Two swinging bolts have to press a sleeve evenly on a valve's stem packing. This part bridges them.

Datum is the sleeve's top face, 78 mm across, centred on a 48 mm stem. The M16 bolts stand 88 mm in front of and behind the stem. Their thread runs from 9 to 47 mm above the datum, and the nuts are 14.8 mm high and 24 across flats. As the packing wears, the sleeve drops by up to 13 mm while the bolts stay at their height, and the nuts must still have thread. Ribs on the yoke's legs stand 60 mm to the left and right of the stem's axis.

Each bolt pulls with up to 15 kN. The part must never touch the stem, even when pulled down unevenly. It sits just above hot packing, outdoors or in a plant room. Make 300 a year.

It works as a short beam, bent over the sleeve by the two bolts. The weakest section lies beside the stem hole, where 100 − 51 = 49 mm of width is left. Half the sleeve's reaction acts about 20 mm from the stem's axis, so the moment is 15 kN × 68 mm. Counting only the 25 mm of thickness above the recess, that gives 200 MPa, which suits S355 plate.

The thickness also suits the bolts. Of its 30 mm, 5 lie below the datum, so the nuts start at 25 mm and end at 40, inside the thread. After 13 mm of wear they sit at 12, still 3 mm above the thread's lower end.

The outline is milled: a 100 mm middle runs in straight tangents to ears of 21 mm radius, with metal only where the load passes. The 51 mm hole leaves 1.5 mm round the stem for a tilted flange, but only while the flange is centred. The bolts swing to the front and back, so with a flat underside it could slide those 1.5 mm on the sleeve's flat top and touch the stem. A recess in its underside, 78.5 mm across and 5 mm deep, therefore fits over the sleeve's 8 mm high collar. There the flange can slide only 0.25 mm, which leaves over 1 mm for tilt. Nuts 5 mm out of level, 176 mm apart, shift the top of the hole by 0.7 mm. The bolt holes are 18 mm, so the bolts can lean a little. The part is tumbled to take off its edges, then painted.

CAD program (OpenSCAD, mm):

```openscad
// Gland flange.

$fn = 96;

LUG_Y = 88;
GLAND_D = 100;
GLAND_T = 30;
GLAND_BORE = 51;
GLAND_EAR_R = 21;
GLAND_HOLE = 18;
// fits over the sleeve's collar and centres the flange
GLAND_RECESS_D = 78.5;
GLAND_RECESS_H = 5;

eps = 0.01;

module outline() {
    hull() {
        circle(d = GLAND_D, $fn = 192);
        for (y = [-LUG_Y, LUG_Y])
            translate([0, y]) circle(r = GLAND_EAR_R);
    }
}

translate([0, 0, -GLAND_RECESS_H]) // the sleeve's top face is at z = 0
    difference() {
        linear_extrude(GLAND_T)
            difference() {
                outline();
                circle(d = GLAND_BORE);
                for (y = [-LUG_Y, LUG_Y])
                    translate([0, y]) circle(d = GLAND_HOLE);
            }
        translate([0, 0, -eps])
            cylinder(d = GLAND_RECESS_D, h = GLAND_RECESS_H + eps, $fn = 192);
    }
```
